The part carries one filter station above a header tube and houses its shut-off plug. Take the plug's axis, which runs front to back, as datum. The header, 22 mm outside, lies crosswise with its axis 33 mm below and has a 12 mm hole on top; the filter base, 19 mm outside and 16 mm inside at its weld end, joins 25 mm above. The plug is a taper, 10.5 mm across at the vertical centre line and narrowing 1 in 6 to the rear, with a 5 mm cross bore. A stop washer turns with it, 6.5 mm behind the centre line; its two lugs have end faces 8.5 mm from the axis and need a fixed stop 90° apart. Vacuum, water, ethanol, 180 °C; 2,400 a year.

Both ends are welded and the middle holds a ground seat, so I turn the body from 316L bar, mill the saddle and grind the taper. The seat is lapped only after welding, because the heat distorts it.

The body is 19 mm across, like the base above. Beside the seat that leaves (19 - 10.5)/2 = 4.25 mm of wall. The top is bored to 16 mm, for a 1.5 mm wall that matches its partner, and the foot is bored to 12 mm inside 16 mm, for a 2 mm wall. Both welds can then fuse through. Between them runs a straight 5 mm way.

Below the seat the outside narrows to a waist and widens again to the saddle, with rounded corners that are easy to polish and wipe.

At the rear a flat is milled 6.5 mm behind the centre line. It ends in a shoulder 8.5 mm above the axis. The washer runs on the flat, and each lug meets the shoulder at one end of the quarter turn, so no pin is needed.

CAD program (FreeCAD, mm):

```python
"""Valve body."""

import FreeCAD as App
import Part
from FreeCAD import Vector
from math import radians, sin, tan

AXIS_Z = 32
TUBE_D = 22
DRAIN_D = 12
VALVE_Z = 65
BODY_D, BODY_TOP, BODY_LOW, BLEND_R, WAIST_R = 19, 25, -9, 10, 3
WAIST_D, WAIST_Z, SADDLE_D, SADDLE_Z, BODY_END = 13, -19, 16, -21.5, -26
THROAT_D, THROAT_Z, DRAIN_Z = 16, 20, -22  # both ends are bored thin, so that their welds fuse through
WAY_D, SEAT_D, TAPER = 5, 10.5, 1 / 6
BACK_Y, STOP_Z, BACK_END = 6.5, 8.5, -19  # flat and stop shoulder behind the body


def turned(corners):
    """A body of revolution about z from (diameter, z) or rounded (diameter, z, radius) corners."""
    points = [Vector(d / 2, 0, z) for d, z, *_ in corners]
    edges = []
    last = points[-1]
    for i, (_, _, *radius) in enumerate(corners):
        start = end = points[i]
        if radius:
            u = (points[i - 1] - points[i]).normalize()
            v = (points[i + 1] - points[i]).normalize()
            half = u.getAngle(v) / 2
            start = points[i] + u * (radius[0] / tan(half))
            end = points[i] + v * (radius[0] / tan(half))
            middle = points[i] + (u + v).normalize() * (radius[0] / sin(half) - radius[0])
        edges.append(Part.LineSegment(last, start).toShape())
        if radius:
            edges.append(Part.Arc(start, middle, end).toShape())
        last = end
    return Part.Face(Part.Wire(edges)).revolve(Vector(0, 0, 0), Vector(0, 0, 1), 360)


def drilled(d, top, bottom):
    """A drilled hole along z, with its point below the full diameter."""
    return turned([(0, top), (d, top), (d, bottom), (0, bottom - d / 2 / tan(radians(59)))])


def seat(y):
    """Diameter of the tap's taper, which narrows toward the rear."""
    return SEAT_D - TAPER * y


BODY = [(BODY_D, BODY_TOP), (BODY_D, BODY_LOW, BLEND_R), (WAIST_D, WAIST_Z, WAIST_R), (SADDLE_D, SADDLE_Z, WAIST_R), (SADDLE_D, BODY_END)]

r = BODY_D / 2
body = turned([(0, BODY_TOP), *BODY, (0, BODY_END)])
body = body.cut(Part.makeCylinder(WAY_D / 2, BODY_TOP - BODY_END, Vector(0, 0, BODY_END)))
body = body.cut(drilled(THROAT_D, BODY_TOP, THROAT_Z))
body = body.cut(drilled(DRAIN_D, -BODY_END, -DRAIN_Z).rotated(Vector(0, 0, 0), Vector(1, 0, 0), 180))
body = body.cut(Part.makeCone(seat(-r - 1) / 2, seat(r + 1) / 2, 2 * (r + 1), Vector(0, -r - 1, 0), Vector(0, 1, 0)))
body = body.cut(Part.makeBox(BODY_D, r, STOP_Z - BACK_END, Vector(-r, BACK_Y, BACK_END)))

tube = Part.makeCylinder(TUBE_D / 2, 2 * BODY_D, Vector(0, 0, -BODY_D))
tube.rotate(Vector(0, 0, 0), Vector(0, 1, 0), 90)
tube.translate(Vector(0, 0, AXIS_Z - VALVE_Z))
body = body.cut(tube)

result = body
Part.show(result)
```
